This part makes a toy robot's left arm swing as it walks. A push rod moves up and down by 2.1 mm each way, and the arm should swing about 13° each way.

Measure along the shoulder axis, inward from the trunk's outer face. Two half bearings of 10.6 mm bore run from 0 to 3.4 mm. The arm's cap turns with its flat face 0.3 mm outside the trunk. A 6.4 mm plastic shaft from the cap passes through your part and slips in it when a child poses the arm. A friction disc 13.6 mm across, keyed to that shaft, presses on you with 23 N at 5.6 mm, and the slip torque is 60 mN·m. The rod's fork has a 3.45 mm throat, 9 mm behind the axis, centred at 9.6 mm. The axis rises outward by 18° while the rod moves upright, so your peg crosses the throat at that slant. The throat is 3.45 mm wide over its middle 0.4 mm only, and flares from there by 20° a side to both faces. It runs dry, indoors. 100,000 a year.

The part is a bearing, a clutch face and a lever at once, all running dry. Acetal suits the three, and one moulding does it.

A sleeve of 10.4 mm turns in the half bearings and reaches out to the cap's face, so the spring's push closes on the sleeve and doesn't clamp the trunk. Its bore is 6.55 mm for the shaft. Behind the bearing a 2 mm plate, 16.8 mm across, takes the disc. I sink its middle by 0.3 mm out to 10.8 mm, so the disc bears only on the outer ring, where the friction radius is largest and known.

The peg stands at 9 mm. Of the rod's travel, 2.1 × cos 18° = 2.0 mm goes across the peg, and 2.0 / 9 gives the 13°. It is 3 mm thick, and at its slant takes 3 / cos 18° + 0.4 × tan 18° = 3.3 mm of the 3.45 mm throat; the 20° flares clear it beyond. At slip the rod pushes with 60 / 9 = 6.7 N, 4 mm from the plate, which is about 10 MPa. There is no end stop, because a forced arm slips.

The model, in OpenSCAD:

```openscad
// Left shoulder crank. Z runs out along the shoulder's axis and X to the back; the trunk's outer face is at Z = -12.

$fn = 96;

FINE_DRAFT = 0.6;  // bosses and bores
PEG_D = 3;
CAP_Z = -11.7;
PAD_Z = -15.4;
SLEEVE_D = 10.4;
SHAFT_D = 6.4;
SWING_R = 9;
EYE_Z = -21.6;
DISC_R = 6.8;
SHOULDER_CRANK_Z = PAD_Z - 2.2;

// A round post or hole, of diameter d at z0, that narrows toward z1.
module post(d, z0, z1) {
    high = z1 - z0;
    translate([0, 0, z0])
        cylinder(h = high, d1 = d, d2 = d - 2 * high * tan(FINE_DRAFT));
}

// A solid of revolution about Z through [diameter, height] steps.
module turned(profile) {
    rotate_extrude()
        polygon(concat(
            [[0, profile[0][1]]],
            [for (p = profile) [p[0] / 2, p[1]]],
            [[0, profile[len(profile) - 1][1]]]
        ));
}

// A seat for a pin, with its lead-in; it is true at its bottom.
module socket(d, z, deep) {
    way = sign(deep);
    turned([
        [d + 0.8, z - 0.1 * way],
        [d + 2 * (abs(deep) - 0.3) * tan(FINE_DRAFT), z + 0.3 * way],
        [d, z + deep]
    ]);
}

// A peg with a lead-in at z1.
module peg(d, z0, z1) {
    way = 0.4 * sign(z1 - z0);
    turned([
        [d, z0],
        [d - 2 * abs(z1 - z0) * tan(FINE_DRAFT), z1 - way],
        [d - 0.9, z1]
    ]);
}

// Its sleeve lies in the torso's half bearings; the clutch disc bears round its recess.
// It has no stop, so a forced arm slips and spares the push rod.
module shoulder_crank() {
    difference() {
        union() {
            translate([0, 0, SHOULDER_CRANK_Z])
                linear_extrude(height = 2) {
                    circle(r = 8.4);
                    hull() {
                        circle(d = 4.6);
                        translate([SWING_R, 0]) circle(d = 4.6);
                    }
                }
            post(SLEEVE_D, SHOULDER_CRANK_Z + 1, CAP_Z);
            translate([SWING_R, 0, 0])
                peg(PEG_D + 0.05, SHOULDER_CRANK_Z + 1, EYE_Z - 2.8);
        }
        socket(SHAFT_D + 0.15, CAP_Z, -8);
        post(2 * DISC_R - 2.8, SHOULDER_CRANK_Z - 1, SHOULDER_CRANK_Z + 0.3);
    }
}

shoulder_crank();
```
